Each elevon of a small drone is moved by a pushrod below the wing; this lever turns the rod's pull into torque. y is forward of the hinge line, z up from it, in mm.
- The rod's pin, 1.97 in diameter, must sit at y = 0.8, z = -20. It is held in a fork with a 2.3 gap.
- A 5 mm carbon tube inside the elevon, parallel to the hinge at y = -7.5, z = -3, should take the torque.
- The elevon is soft foam. A seat about 0.5 deep in its underside, open up to the tube, takes the lever. Its floor is at z = -5.3 where y = -17, and rises 5 degrees toward the trailing edge.
- The rod pulls with 7.5 N in flight and 50 N if the servo stalls at full travel.
- Travel is 21 degrees each way, and free play shows directly in the flight path.
- 2,000 a year, from two-part tools.

Foam can't take a lever's torque at one spot, so the horn grips the carbon tube with a hub 12 mm long. At stall 50 N × 19 mm = 0.95 N m, which puts about 2 MPa on the glue round the tube. A 26 x 26 mm foot steadies it against the foam.

I injection-mould it in PA6, parted on the middle of the blade, so that the hub's bore lies along the draw. The blade tapers from 3.2 mm at the foot to 2 mm near the eye, where it enters the fork with 0.3 mm to spare.

The eye is drilled and reamed to 2 mm after moulding. On a 1.97 mm pin that leaves 0.03 mm, or 0.09 degrees at a 20 mm lever, closer than I would trust a moulded hole to hold. At stall the pin presses on it with 50 / (2 × 2) = 12.5 MPa.

The part in build123d (millimetres):

```python
"""Horn. Its hub is glued on the torque tube and its foot under the elevon; its reamed eye lies below the hinge.

The origin is the middle of the foot's upper face, at y = -17, z = -5.3 from the hinge line. x runs along the hinge;
y points forward and 5 degrees down, along the foot.
"""

import math
from build123d import *

GLUE = 0.1  # bore over tube, in diameter: a bond line of 0.05 all round
HINGE_IN, HINGE_OUT = Vector(452, 116, 0), Vector(845, 51, 0)
TORQUE_D = 5
TORQUE_FROM = 15
TORQUE_AT = (-7.5, -3)
LINK_STATION = 117  # along the hinge, to the servo arm
SERVO_AHEAD, SERVO_UP = 103, -6  # output axis from the hinge
ARM = 10
HORN = 20
HORN_T = 2
HORN_ROOT_T = 3.2
EYE_D = 2
HORN_BASE, HORN_AT, HORN_TILT, HORN_HUB = (26, 26, 1.6), (-17, -5.3), 5, (8, 12)  # the hub is glued on the torque tube


def rod(start, way, length, d):
    with BuildPart() as bar:
        with BuildSketch(Plane(start, z_dir=way)):
            Circle(d / 2)
        extrude(amount=length)
    return bar.part


HINGE_WAY = (HINGE_OUT - HINGE_IN).normalized()
HINGE = Plane(HINGE_IN + HINGE_WAY * LINK_STATION, HINGE_WAY, HINGE_WAY.cross(Vector(0, 0, 1).cross(HINGE_WAY))).location
TORQUE_FRAME = HINGE * Pos(TORQUE_FROM - LINK_STATION, *TORQUE_AT)
SERVO_AXIS = HINGE * Pos(0, SERVO_AHEAD, SERVO_UP)
LINK_BASE = math.hypot(SERVO_AHEAD, SERVO_UP)
LINK_LEAN = math.degrees(math.asin((HORN - ARM) / LINK_BASE) + math.atan2(SERVO_UP, SERVO_AHEAD))
LINK_LENGTH = math.sqrt(LINK_BASE ** 2 - (HORN - ARM) ** 2)
ARM_FRAME = SERVO_AXIS * Rot(LINK_LEAN, 0, 0)
ROD_FRAME = ARM_FRAME * Pos(0, 0, -ARM)
CLEVIS_FRAME = ROD_FRAME * Pos(0, -LINK_LENGTH, 0)
HORN_FRAME = HINGE * Pos(0, *HORN_AT) * Rot(-HORN_TILT, 0, 0)
HORN_EYE = (HORN_FRAME.inverse() * CLEVIS_FRAME).position
HORN_HUB_AT = (HORN_FRAME.inverse() * TORQUE_FRAME).position

wide, long, thick = HORN_BASE
with BuildPart() as horn:
    with BuildSketch(Plane.YZ):
        with Locations((0, -thick / 2)):
            Rectangle(long, thick)
    extrude(amount=wide / 2, both=True, taper=0.5)
    with BuildSketch(Plane.YZ):
        eye = Vector(HORN_EYE.Y, HORN_EYE.Z)
        across = Vector(-eye.Y, eye.X).normalized() * 3
        Polygon((1 - long / 2, -thick / 2), eye - across, eye + across, (long / 2 - 0.5, -thick / 2), align=None)
        with Locations(eye):
            Circle(3)
            Circle(EYE_D / 2, mode=Mode.SUBTRACT)
    extrude(amount=HORN_ROOT_T / 2, both=True)
    with BuildSketch(Plane.XZ):  # the blade thins toward the clevis
        neck = HORN_EYE.Z + 6
        Polygon((HORN_ROOT_T / 2, -thick - 1), (HORN_T / 2, neck), (HORN_T / 2, -2 * HORN), (wide, -2 * HORN), (wide, -thick - 1), align=None)
        mirror(about=Plane.YZ)
    extrude(amount=2 * HORN, both=True, mode=Mode.SUBTRACT)
    with BuildSketch(Plane.YZ):
        with Locations((HORN_HUB_AT.Y, HORN_HUB_AT.Z)):
            Circle(HORN_HUB[0] / 2)
    extrude(amount=HORN_HUB[1] / 2, both=True, taper=0.5)
    add(rod((-wide, HORN_HUB_AT.Y, HORN_HUB_AT.Z), (1, 0, 0), 2 * wide, TORQUE_D + GLUE), mode=Mode.SUBTRACT)

result = horn.part
```
